- Closes the inner side of a wheelchair drive's wheel hub, turns with it and carries one of its two bearings.
- Datum: the wheel shell's end face, on the axle line; distances run away from the wheel.
- Shell: bore 143 mm; six M4 threads on a 66 mm radius, starting 4.5 inside the datum.
- Tyre: sits on the shell at radius 75, up to the datum, where this part backs it; just past the datum its rubber starts at radius 78.2.
- Bearing 6004 (20 × 42 × 12) from 45.5 to 57.5; shaft seal 20 × 30 × 5 just beyond it.
- Fixed motor inside: radius 43.5 out to 7.5, radius 38 out to 38.5, radius 23 out to 44.5.
- Fixed guard outside: radius 68 at 41, narrowing to 55 at 59, where a wall with a 27.5 radius hole closes it. Three M4 screw heads on that wall, centred 33 to 36 from the axle line, reach in to 56.8.
- Bearing load: about 320 N radial, 200 N axial.
- Rain and splashed grit; grease inside.
- 1,200 a year.

The space between motor and guard sets the form: a bowl with a flat floor and a sloping side. It is gravity die cast in A356, with walls of about 3.5 to 4 mm. Pressed sheet would still need a thick bearing boss welded in.

The 41.98 mm bearing seat, the 30 mm seal bore and the 142.94 mm spigot have to run true to each other, so they are turned after casting. The seat is 0.02 under the bearing because the outer ring turns under a load that stands still. Six ribs, 3 mm thick, spread the bearing's load into the floor.

A groove in the spigot takes a 1.5 mm O-ring, which keeps water out and grease in. The six screw holes lie inside that ring and would leak past it, so the screws must be the self-sealing kind, with an O-ring under the head. The 156 mm flange seats on the shell's end face. The spigot stops 0.3 mm short of the screw bosses, so only the flange sets the depth. The screw heads sit in cast pockets inside the slope, clear of the guard. The screw bosses are 6.5 mm in radius, which leaves at least 3 mm of wall behind these pockets. Bosses of 5.2 mm would leave only about 2 mm, which is thin for a gravity casting.

CAD program (build123d, mm):

```python
"""Motor cover. z runs along the axle into the wheel; the brief's datum is z = -20, and its distances run toward -z."""

from build123d import *

DRAFT = 1
SEAT_HALF = 20
RIM_R = 78
COVER_FACE, COVER_RING, COVER_SCREW_R, COVER_SCREW_TURN, COVER_SCREW_SEAT = -75, -24.5, 66, 5, -26
MOUTH_R, MOUTH_END = 71.5, -15.5  # the cover's register in the shell
SEAL = (20, 30, 5)  # bore, outside, width
INNER_BEARING = (20, 42, 12, 27)
SEAL_AT = -84
INNER_BEARING_AT = -77.5
INNER_SEAT = INNER_BEARING[1] - 0.02
FLIP = Rot(0, 180, 0)
BASE = (Align.CENTER, Align.CENTER, Align.MIN)


def outline(points, plane=Plane.XY):
    """A polygon; a third number rounds that corner, or chamfers it if it is negative."""
    with BuildSketch(plane) as sketch:
        Polygon(*[p[:2] for p in points], align=None)
        for x, y, size in (p for p in points if len(p) == 3):
            corner = sketch.vertices().sort_by_distance((x, y, 0))[0]
            fillet(corner, size) if size > 0 else chamfer(corner, -size)
    return sketch.sketch


def section(points):
    """Half a section, radius and height, to revolve about z."""
    return outline(points, Plane.XZ)


def around(radius, angles, z=0):
    return [Rot(0, 0, a) * Pos(radius, 0, z) for a in angles]


def evenly(count, first=0):
    return [first + k * 360 / count for k in range(count)]


COVER_OUTSIDE = [(25, SEAL_AT, 1), (25.5, COVER_FACE), (52, COVER_FACE, 6), (68.5, -27), (70, COVER_RING)]
COVER_INSIDE = [(66.5, MOUTH_END - 0.3), (64.5, -27), (49.5, COVER_FACE + 3.5, 3), (26, COVER_FACE + 3.5)]


def cover_ribs(top):
    """Six screw bosses and six ribs inside the cover."""
    with BuildPart() as ribs:
        with BuildSketch(Plane.XY.offset(top)):
            with PolarLocations(COVER_SCREW_R - 0.8, 6, COVER_SCREW_TURN):
                Circle(6.5)  # leaves at least 3 of wall behind the screws' pockets
        extrude(amount=-35, taper=-DRAFT)
        with BuildSketch(Plane.XY.offset(INNER_BEARING_AT + INNER_BEARING[2] - 1.5)):
            with PolarLocations(38, 6, COVER_SCREW_TURN):
                Rectangle(29, 3)
        extrude(amount=-6, taper=-3)
        revolve(section([(0, top), (70.5, top), (70.5, -22), (67, -27), (51, COVER_FACE + 2), (0, COVER_FACE + 2)]), Axis.Z, mode=Mode.INTERSECT)
    return ribs.part


def cover_pockets(more=0):
    """The cast pockets in which the screws' heads lie."""
    with BuildPart() as pockets:
        with Locations(*[p * FLIP for p in around(COVER_SCREW_R, evenly(6, COVER_SCREW_TURN), COVER_SCREW_SEAT + more)]):
            Cone(3.75 + more, 4.4 + more, 25, align=BASE)
    return pockets.part


seat, seal, spigot, end = INNER_SEAT / 2, SEAL[1] / 2, MOUTH_R - 0.03, MOUTH_END - 0.3
mouth = INNER_BEARING_AT + INNER_BEARING[2]
with BuildPart() as cover:
    revolve(section([(seal, SEAL_AT, -0.5), *COVER_OUTSIDE, (RIM_R, COVER_RING, 2), (RIM_R, -SEAT_HALF), (spigot, -SEAT_HALF),
                     (spigot, -19), (MOUTH_R - 1.2, -19), (MOUTH_R - 1.2, -17), (spigot, -17), (spigot, end, -0.4),  # groove for a 1.5 O-ring
                     *COVER_INSIDE, (25, mouth), (seat, mouth, -0.5), (seat, INNER_BEARING_AT), (seal, INNER_BEARING_AT)]), Axis.Z)
    add(cover_ribs(end) - Pos(0, 0, -18) * (Cylinder(RIM_R, 2, mode=Mode.PRIVATE) - Cylinder(MOUTH_R - 1.2, 2, mode=Mode.PRIVATE)))
    add(cover_pockets(), mode=Mode.SUBTRACT)
    with Locations(*around(COVER_SCREW_R, evenly(6, COVER_SCREW_TURN), COVER_SCREW_SEAT)):
        Cylinder(4.5 / 2, 25, mode=Mode.SUBTRACT)  # right through, into the pockets

result = cover.part
```
